A robot's hand is rolled about its forearm by a gearmotor. This part joins the motor's shaft to the wrist and carries the wrist in two bearings. Heights count from the motor's face along the axis.

- Motor shaft: 6 mm, ending at 26 mm, with a flat 2.5 mm from the axis that starts at 5 mm. Round it the motor's 16 mm pilot ends at 2 mm, inside a 3 mm plate with a 16.2 mm hole that lies on the motor's face.
- Bearings: both 15 x 28 x 7 mm, at 4.8 to 11.8 and 14.5 to 21.5 mm, in a block that ends at 21.5.
- Wrist: a plate that seats at 27.5 mm, with a 10 mm reamed centring hole and four M3 screws on a 24 mm circle.
- Travel: 90 degrees to each side, stopped within 5 degrees more against a fixed 3 mm pin. The pin stands 18 mm from the axis and ends at 26.5 mm; at mid-travel it is midway between two of the wrist's screws.
- Torque 3 N m, 6 at peak; bending 4 N m.
- Yearly need: 20.

All faces but the drive are round about one axis, so the hub is turned, from steel C45. A 15 mm journal carries both bearings, with a circlip groove below the lower one and an 18 mm collar above the upper. The bearings' middles are 9.7 mm apart, so 4 N m of bending loads each with about 410 N.

The 32 mm flange takes the wrist's screws in threads, and a short 10 mm spigot centres the plate. Two 3 mm dowels are pressed into its rim, 104 degrees to each side. They reach out to a 20 mm radius and meet the fixed pin about 4 degrees past the travel.

The bore is broached to the shaft's D shape. Its first 3 mm are opened to 6.5 mm, because the shaft is still round there and would jam. Some 20 mm of flat then drive the hub, at about 160 MPa edge pressure for 3 N m. The peak of 6 N m doubles that to about 320 MPa, and normalised C45 of this thickness yields at 305, so the bar must be bought quenched and tempered, which yields at 430. An M3 set screw through the flange takes up the play.

CAD program (build123d, mm):

```python
"""Roll hub."""

import math
from collections import namedtuple
from build123d import *

PITCH = {2: 0.4, 2.5: 0.45, 3: 0.5, 4: 0.7, 5: 0.8, 6: 1.0, 8: 1.25}
SUNK_HEAD, SUNK_DEEPER = 6.72, 0.3  # ISO 10642 M3, and how far it lies under the face
DRILL_POINT = 118
LEAD_IN = 0.4  # chamfer on shaft ends, spigots and seats
SLIP = 0.02  # off a shaft that slides into a reamed hub
PRESS = 0.02
RING_PRESS = 0.005
SEAT_LEAD_IN = 0.3
Race = namedtuple("Race", "bore outside width flange flange_t")
ROLL_BEARING = Race(15, 28, 7, 30.5, 1.5)  # F6902
Clip = namedtuple("Clip", "groove t slot band lug hole gap")  # DIN 471
ROLL_CLIP = Clip(14.3, 1, 1.1, 2.2, 3.6, 1.7, 3.3)
Motor = namedtuple("Motor", "d length gearhead shaft reach pilot pilot_h circle screws thread deep")
ARM_MOTOR = Motor(32, 66, 30, 6, 26, 16, 2, 26, 4, 3, 6)
SHAFT_FLAT = {4: 1.5, 5: 2, 6: 2.5, 8: 3}  # from the axis, by the shaft's diameter
Sensor = namedtuple("Sensor", "bore d height ears")  # hollow-shaft potentiometers
TWIST_POT = Sensor(10, 20, 5, 13)
SHEET_T = 3
RANGES = ((-30, 120), (0, 70), (-60, 60), (0, 110), (-90, 90), (-45, 45))
DOWEL = (3, 12)
DOWEL_DEPTH = 7
BLOCK = (43.8, 33.8, 18.5)
BLOCK_RECESS = (31, ROLL_BEARING.flange_t, 3.3)  # for the bearings' flanges: across, deep at the hub, deep at the motor
BLOCK_END = SHEET_T + BLOCK[2]  # from the motor's face
HUB_STEM, HUB_MOUTH, HUB_COLLAR, HUB_FLANGE, HUB_PILOT, HUB_BOLTS = 2.3, (6.5, 3), (18, 1), (32, 5), (10, 2.5), 24  # the stem: past its bearing
STOP_R, STOP_PAST = 18, 14  # the hub's pins meet the block's 4 degrees past the range
TWIST_PIN = 4
TWIST_PIN_Z = -6


def sin(degrees):
    return math.sin(math.radians(degrees))


def cos(degrees):
    return math.cos(math.radians(degrees))


def tan(degrees):
    return math.tan(math.radians(degrees))


def polar(r, degrees):
    return r * cos(degrees), r * sin(degrees)


def circle_of(d, count, start=0, centre=(0, 0)):
    return [(centre[0] + d / 2 * cos(start + 360 * k / count), centre[1] + d / 2 * sin(start + 360 * k / count)) for k in range(count)]


Bore = namedtuple("Bore", "at along d depth kind")


def core_depth(hole):
    """How deep the tap drill goes in a blind hole."""
    return hole.depth + 3 * PITCH[hole.d]


def drills(holes):
    """What these holes take out of a piece."""
    out = []
    for hole in holes:
        plane = Plane(hole.at, z_dir=hole.along)
        out.append(Solid.make_cylinder(hole.d / 2, hole.depth + (1 if hole.kind in ("blind", "dowel") else 1.01), plane.offset(-1)))
        if hole.kind == "dowel":
            out.append(Solid.make_cone(hole.d / 2, 0, hole.d / 2 / tan(DRILL_POINT / 2), plane.offset(hole.depth)))
        if hole.kind == "seat":
            for mouth in (plane, Plane(plane.offset(hole.depth).origin, z_dir=-plane.z_dir)):
                out.append(Solid.make_cone(hole.d / 2 + SEAT_LEAD_IN + 1, hole.d / 2 + SEAT_LEAD_IN - 1, 2, mouth.offset(-1)))
        if hole.kind == "sunk":
            mouth = SUNK_HEAD / 2 + SUNK_DEEPER
            out.append(Solid.make_cone(mouth + 1, 1, mouth, plane.offset(-1)))
        if hole.kind == "blind":
            r = (hole.d - PITCH[hole.d]) / 2
            out.append(Solid.make_cylinder(r, core_depth(hole), plane))
            out.append(Solid.make_cone(r, 0, r / tan(DRILL_POINT / 2), plane.offset(core_depth(hole))))
    return out


def d_bore(d, start, end):
    """The broached bore for a motor's flatted shaft."""
    flat = Pos(SHAFT_FLAT[d] + SLIP / 2, 0, start) * Solid.make_box(d, 2 * d, end - start, Plane((0, -d, 0)))
    return Solid.make_cylinder((d + SLIP) / 2, end - start, Plane((0, 0, start), (-1, 0, 0))).cut(flat)


def journal(race):
    return race.bore + RING_PRESS


def stepped(steps, start, lead_in=LEAD_IN):
    """Outline (r, z) of a turned piece from steps (diameter, end), with each outer corner chamfered; a slip fit runs into a press fit by a taper."""
    points, last, z = [], 0, start
    for (d, end), (following, _) in zip(steps, steps[1:] + [(0, 0)]):
        r = d / 2
        points += [(r - lead_in, z), (r, z + lead_in)] if d > last + 3 * lead_in else [(r, z + 1 if 0 < d - last < 2 * SLIP else z)]
        points += [(r, end - lead_in), (r - lead_in, end)] if d > following + 3 * lead_in else [(r, end)]
        last, z = d, end
    return points


def section(outline):
    """The half section inside an outline (r, z), to revolve about z."""
    return Plane.XZ * Face(Wire.make_polygon([(0, outline[0][1]), *outline, (0, outline[-1][1])]))


BOTTOM = (Align.CENTER, Align.CENTER, Align.MIN)


def for_dowel(mouth, way, depth=DOWEL_DEPTH):
    return Bore(mouth, way, DOWEL[0] - PRESS, depth + 1, "dowel")


HUB_SCREWS = circle_of(HUB_BOLTS, 4, 45)


def turned(outline, holes):
    with BuildPart() as piece:
        revolve(section(outline), axis=Axis.Z)
        add(drills(holes), mode=Mode.SUBTRACT)
    return piece.part


def across(z, d, dia, depth=None, kind="ream"):
    """A cross hole from the +x side of a round of this diameter."""
    return Bore((dia / 2, 0, z), (-1, 0, 0), d, depth or dia, kind)


def for_set_screw(z, d, dia, bore):
    return across(z, d, dia, round(dia / 2 - min(SHAFT_FLAT[bore], math.sqrt(bore**2 - d**2) / 2) + 0.05, 1), "tap")


def clip_groove(clip, z):
    """What a circlip's groove takes out, below z."""
    plane = Plane.XY.offset(z - clip.slot)
    return Solid.make_cylinder(clip.groove, clip.slot, plane).cut(Solid.make_cylinder(clip.groove / 2, clip.slot, plane))


HUB_PIN_R = STOP_R + 2 - DOWEL[1]
Hub = namedtuple("Hub", "clip_z end face pin_z stops outline holes")


def drive_hub(k, end, recess, stem=0):
    """The hub of arm axis k, in a block that ends so far from the motor's face. It has a stem with a cross pin, or a set screw for the motor's shaft."""
    clip_z, face = SHEET_T + recess[2] - ROLL_BEARING.flange_t, end + HUB_COLLAR[1] + HUB_FLANGE[1]
    pin_z, stops, start = face - HUB_FLANGE[1] / 2, (RANGES[k][0] - STOP_PAST, RANGES[k][1] + STOP_PAST), clip_z - HUB_STEM
    steps = [(journal(ROLL_BEARING), end), (HUB_COLLAR[0], face - HUB_FLANGE[1]), (HUB_FLANGE[0], face), (HUB_PILOT[0] - SLIP, face + HUB_PILOT[1])]
    if stem:
        outline, fixing = stepped([(TWIST_POT.bore - SLIP, start), *steps], -stem, 0.3), across(TWIST_PIN_Z, TWIST_PIN, TWIST_POT.bore, kind="clear")
    else:
        outline, fixing = stepped(steps, start, 0.3), for_set_screw(pin_z, 3, HUB_FLANGE[0], ARM_MOTOR.shaft)
    holes = ([Bore((x, y, face), (0, 0, -1), 3, HUB_FLANGE[1], "tap") for x, y in HUB_SCREWS] + [fixing]
             + [for_dowel((*polar(HUB_FLANGE[0] / 2, a), pin_z), (*polar(-1, a), 0), HUB_FLANGE[0] / 2 - HUB_PIN_R) for a in stops])
    return Hub(clip_z, end, face, pin_z, stops, outline, holes)


ROLL_HUB = drive_hub(4, BLOCK_END, BLOCK_RECESS)


def flanged_hub(hub):
    with BuildPart() as piece:
        add(turned(hub.outline, hub.holes))
        add(clip_groove(ROLL_CLIP, hub.clip_z), mode=Mode.SUBTRACT)
    return piece.part


# The motor's face lies on z = 0; its shaft's flat drives the bore
with BuildPart() as hub:
    add(flanged_hub(ROLL_HUB))
    add(d_bore(ARM_MOTOR.shaft, 0, ROLL_HUB.outline[-1][1]), mode=Mode.SUBTRACT)
    Cylinder(HUB_MOUTH[0] / 2, ROLL_HUB.outline[0][1] + HUB_MOUTH[1], align=BOTTOM, mode=Mode.SUBTRACT)

result = hub.part
```
